A balancing cylinder's rod pulls on the side of a robot's arm through a bearing. We need the pin that carries that bearing, held at one end only.

Distances are from the arm's milled boss face, outward:
- Boss: 84 mm across, with a 50 mm bore 10 mm deep and an M16 thread in its floor.
- Bearing: 35 x 72 x 28 mm, its middle at 29 mm. Its inner ring must sit tight and be stopped on the arm's side.
- The eye round the bearing begins at 11 mm, where its bore is 65 mm.
- Pull: 37 kN square to the pin, its direction swinging with the arm.
- The joint to the arm must not work loose.
- An M16 screw can be tightened to 110 kN.
- Yearly quantity 600.

A pin held at one end wants to tip: 37 kN x 29 mm = 1,070 Nm. A close spigot alone would wear loose under a pull that swings. So I give the pin a 70 mm collar and let a screw through its middle draw it onto the boss. With 110 kN, the collar's ring of 50 to 70 mm stays shut up to about 1,450 Nm.

Sideways the collar's friction holds only about 0.15 x 110 kN = 16.5 kN of the 37 kN. A spigot with even 0.03 mm of play would shift as the pull swings, and wear loose. So I make the spigot 50.034 to 50.050 mm (r6), a press fit into which the screw draws it, and ask the arm's designer to hold the bore to H7, 50.000 to 50.025 mm. The spigot is then 0.009 to 0.050 mm larger than the bore and has no play. Between the chamfers it bears on 7 mm of its length: even the whole pull gives only 37 kN / (50 mm x 7 mm) = about 106 MPa there.

Pressing the spigot in can use up about 10 kN of the screw's 110 kN. The 100 kN left keep the collar's ring shut up to about 1,320 Nm, still above the 1,070 Nm.

In the model below, the spigot is drawn at 50.04 mm, within its r6 limits; it is 9 mm long, short of the bore's floor. The collar ends at 8.5 mm, 2.5 mm short of the eye. A 44 mm shoulder stops the bearing at 15 mm, and the 35.01 mm journal presses into its ring.

At the journal's root, bending gives 37 kN x 14 mm / 3,950 mm³ = about 130 MPa, and the screw adds some 150 MPa of compression. Quenched and tempered 42CrMo4 has ample margin. Spigot and journal are ground after turning.

The part in build123d (millimetres):

```python
"""Eye pin."""

from typing import NamedTuple
from build123d import *

CLEAR = {3: 3.4, 4: 4.5, 5: 5.5, 6: 6.6, 8: 9, 10: 11, 12: 13.5, 16: 17.5, 24: 26}


class Turned(NamedTuple):
    """A round piece along z from start: (diameter, up to z) outside and inside. ends: the two outer end chamfers; threads: (diameter, pitch); leads: (diameter, at the mouth, length) of the cones at a step's +z end that lead a seal in."""
    start: float
    outside: tuple
    inside: tuple = ()
    ends: tuple = (1, 1)
    threads: tuple = ()
    leads: tuple = ()


EDGE = 0.5  # chamfer on turned shoulders and at the bore's ends
BALANCER_Y = -200
PIN_FACE_Y = -171
TAIL_BEARING = (35, 62, 36)
EYE_BEARING = (35, 72, 28)
PIN_REACH = PIN_FACE_Y - BALANCER_Y
# The spigot is ground to 50 r6 (50.034 to 50.050); the screw draws it into an H7 bore
BALANCER_PIN, EYE_PIN = (Turned(-9, ((50.04, 0), (70, 8.5), (44, PIN_REACH - w / 2), (d + 0.01, PIN_REACH + w / 2 + 0.1)), ((CLEAR[16], PIN_REACH + w / 2 + 0.1),), (1, 0.5)) for d, _, w in (TAIL_BEARING, EYE_BEARING))


def is_groove(steps, k, sign):
    return 0 < k < len(steps) - 1 and steps[k][1] - steps[k - 1][1] <= 8 and all(sign * steps[k][0] < sign * steps[j][0] for j in (k - 1, k + 1))


def contour(start, steps, sign, ends, leads=()):
    """(r, z) along the outside (sign 1) or the bore (-1), with a chamfer or a seal's lead-in on every free corner."""
    points = [(steps[0][0] / 2 - sign * ends[0], start), (steps[0][0] / 2, start + ends[0])]
    cones = {d: [(d / 2, z - length), (mouth / 2, z)] for d, mouth, length in leads for size, z in steps if size == d}
    for k, ((a, z), (b, _)) in enumerate(zip(steps, steps[1:])):
        if a in cones:
            points += dict.fromkeys([*cones[a], (b / 2, z)])
        elif is_groove(steps, k, sign) or is_groove(steps, k + 1, sign):
            points += [(a / 2, z), (b / 2, z)]
        elif sign * b > sign * a:
            points += [(a / 2, z), (b / 2 - sign * EDGE, z), (b / 2, z + EDGE)]
        else:
            points += [(a / 2, z - EDGE), (a / 2 - sign * EDGE, z), (b / 2, z)]
    d, z = steps[-1]
    return points + cones.get(d, [(d / 2, z - ends[1]), (d / 2 - sign * ends[1], z)])


t = EYE_PIN

inside = contour(t.start, t.inside, -1, (EDGE, EDGE), t.leads) if t.inside else [(0, t.start), (0, t.outside[-1][1])]
with BuildPart() as part:
    with BuildSketch(Plane.XZ):
        Polygon(*contour(t.start, t.outside, 1, t.ends, t.leads), *inside[::-1], align=None)
    revolve(axis=Axis.Z)

result = part.part
```
